Seals the mouth of a refrigerated centrifuge. Heights are from the deck's top face.
- Deck: 1.52 mm sheet with a 324 mm hole.
- Steel bowl, on the same axis: bore 308 mm, with a lip turned out to 322 mm, its top at -3.
- Lid: flat underside, at +10 when locked. A ring on it, up to 306 mm across, dips into the mouth. It swings on a hinge 209 mm behind the axis.
- A hand leaning on the lid must not push it more than about 2 mm below +10, or the lock's hooks miss.
- The rotor, 280 mm across, is lifted in and out.
- Humid air must not reach the bowl, nor spills the gap between bowl and deck.
- -10 to 40 °C, water and 70% ethanol. 600 a year.

There are two leaks to stop, lid to deck and deck to bowl, and one moulded ring can close both. EPDM stays soft in the cold and stands ethanol.

A flange lies on the deck out to 342 mm across. A barb under the sheet reaches 2 mm past the hole's edge and holds the ring down. Below it the rubber presses 0.7 mm into the bowl's lip, and a skirt covers the wall down to 20 mm below the deck, so spills run into the bowl. The skirt's bore is 304 mm, which leaves the rotor 12 mm all round.

For the lid, a thin free lip leans inward and up to 11.5 mm. The lid bends it about 1.5 mm, which takes little force and forgives an uneven lid. A soft lip alone wouldn't stop a leaning hand, so a solid bead stands under it, 5.5 mm high. The folded lip meets the bead when the lid is about 2 mm too low.

The part in FreeCAD (millimetres):

```python
"""Rim gasket."""

import math

import FreeCAD as App
import Part
from FreeCAD import Vector

SHEET = 1.52
DECK = 305
BOWL_R = 154
BOWL_RIM = 302
DECK_HOLE_R = 162


def outline(points):
    """A face through (x, z) corners; a third number rounds that corner."""
    corners = [Vector(p[0], 0, p[1]) for p in points]
    ends = []  # where the outline enters and leaves each corner
    arcs = []
    for i, (corner, point) in enumerate(zip(corners, points)):
        if len(point) == 2:
            ends.append((corner, corner))
            arcs.append(None)
            continue
        radius = point[2]
        back = (corners[i - 1] - corner).normalize()
        ahead = (corners[(i + 1) % len(corners)] - corner).normalize()
        half = back.getAngle(ahead) / 2
        reach = radius / math.tan(half)
        start, end = corner + back * reach, corner + ahead * reach
        middle = corner + (back + ahead).normalize() * (radius / math.sin(half) - radius)
        ends.append((start, end))
        arcs.append(Part.Arc(start, middle, end).toShape())

    edges = []
    for i, arc in enumerate(arcs):
        if arc:
            edges.append(arc)
        edges.append(Part.LineSegment(ends[i][1], ends[(i + 1) % len(ends)][0]).toShape())
    return Part.Face(Part.Wire(edges))


def revolved(profile):
    return outline(profile).revolve(Vector(0, 0, 0), Vector(0, 0, 1), 360)


seat, skirt = BOWL_RIM - DECK - 0.7, BOWL_R + 0.3  # squeezed on the bowl's lip and wall
# the lid bends the free lip down by 1.5; the bead under the lip stops it 2 further on
gasket = revolved([(DECK_HOLE_R, 0), (171, 0), (171, 4.5, 4), (166, 9, 8), (158, 11.8, 1.1), (157.2, 9.3, 1.1), (164.8, 7, 5), (168.5, 3.8, 0.8), (167, 2, 0.8),
                   (163, 2), (162.3, 5.5), (159.7, 5.5), (159, 2), (156, 2, 3), (152.2, -3, 3), (152.2, -20), (skirt, -20), (skirt, seat, 3), (DECK_HOLE_R + 1, seat), (DECK_HOLE_R + 2, -SHEET), (DECK_HOLE_R, -SHEET)])

result = gasket
Part.show(result)
```
